- Leads wires through the middle of a robot's wrist joint, and carries the joint's angle back to an encoder at the far end.
- Datum: the joint's output face, z = 0.
- Front: the output flange has a 10 mm bore from z = -1 to 2.5. The axle turns with it.
- Middle: the motor shaft spins round the axle at 3,030 rpm, from z = 3 to 79; its bore is 13 mm.
- Rear: a ball bearing, 10 mm bore and 5 mm wide, starts at z = 79.5. Behind it an encoder ring of 10 mm bore ends at z = 90.6. Both must slide off.
- Through it: three wires that twist by a full turn either way. Their plugs, up to 5.5 x 4 mm, must pass too, inside a plastic liner with a 0.5 mm wall.
- Load: only the drag of bearing and seals.
- 9,000 a year.

The plug sets the bore. A section of 5.5 × 4 mm measures 6.8 mm across its corners, so the liner needs 7 mm inside and the axle 8 mm. The motor shaft sets the outside: 12 mm leaves 0.5 mm all round.

That is a stock size of tube, 12 x 2 mm, and with hardly any load 6061-T6 will do. Only the ends are turned; the long middle stays as drawn.

At the front a 9.92 mm spigot, 3.5 mm long, is bonded into the flange with a 0.04 mm glue line. Its shoulder against the flange sets the depth.

At the rear the axle steps down to 9.98 mm from z = 79.5 to 90.6. Bearing and encoder ring slide on there, and the step stops the bearing. The wall is still 1 mm.

Both mouths are chamfered inside, so that the liner goes in without being cut.

The model, in CadQuery:

```python
"""Small hollow axle."""

import cadquery as cq


class Size:
    """One size of joint module. Its z runs from the output face to the cap, and its port looks along +x."""

    def __init__(self, gear_z, gear_length, adapter_t, stator_length,
                 front_seal, motor_bearing, axle_bearing, axle_r, axle_bore_r):
        self.gear_z = gear_z  # face of the circular spline
        self.axle_bearing = axle_bearing
        self.axle_r = axle_r
        self.axle_bore_r = axle_bore_r
        self.brim_z = self.gear_z + gear_length
        self.shoulder_z = self.brim_z + adapter_t
        self.stator_z = self.shoulder_z + 1.5
        self.bulkhead_z = self.stator_z + stator_length + 1.5
        self.front_z = self.gear_z - motor_bearing[2]
        self.front_seal_z = self.front_z - RUNNING_GAP - front_seal[2]
        self.washer_z = self.bulkhead_z + motor_bearing[2]
        self.boss_z = self.washer_z + 2.5
        self.collar_z = self.boss_z + 1.5  # top of the brake hub's collar and of the brake pin's bush
        self.star_z = self.collar_z + LINING_T
        self.disc_z = self.star_z + 6.2
        self.plate_z = self.disc_z + DISC_T + READER_GAP + READER_H
        self.board_z = self.plate_z + PLATE_T + BOARD_SEAT
        self.board_top = self.board_z + BOARD_T
        self.axle_end = self.board_top + MAGNET_H


SLIP = 0.01
BOND = 0.04
RUNNING_GAP = 0.5
WEB_Z = -1
LINING_T = 0.5
DISC_T = 1
READER_GAP = 0.8
READER_H = 2.5
MAGNET_H = 3
PLATE_T = 6
BOARD_T = 1.6
BOARD_SEAT = 0.5
SMALL = Size(
    gear_z=12, gear_length=23.5, adapter_t=3, stator_length=18,
    front_seal=(16, 22, 4), motor_bearing=(17, 26, 5), axle_bearing=(10, 19, 5), axle_r=6, axle_bore_r=4)


def axle(m):
    seat = m.axle_bearing[0] / 2
    bore_chamfer, seat_chamfer = 0.4, 0.3
    return (
        cq.Workplane("XZ")
        .polyline([
            (m.axle_bore_r, WEB_Z + bore_chamfer),
            (m.axle_bore_r + bore_chamfer, WEB_Z),
            (seat - BOND - seat_chamfer, WEB_Z),
            (seat - BOND, WEB_Z + seat_chamfer),
            (seat - BOND, m.front_seal_z),
            (m.axle_r, m.front_seal_z),
            (m.axle_r, m.plate_z),
            (seat - SLIP, m.plate_z),
            (seat - SLIP, m.axle_end - seat_chamfer),
            (seat - SLIP - seat_chamfer, m.axle_end),
            (m.axle_bore_r + bore_chamfer, m.axle_end),
            (m.axle_bore_r, m.axle_end - bore_chamfer),
        ])
        .close()
        .revolve(360, (0, 0, 0), (0, 1, 0))
    )


result = axle(SMALL)
```
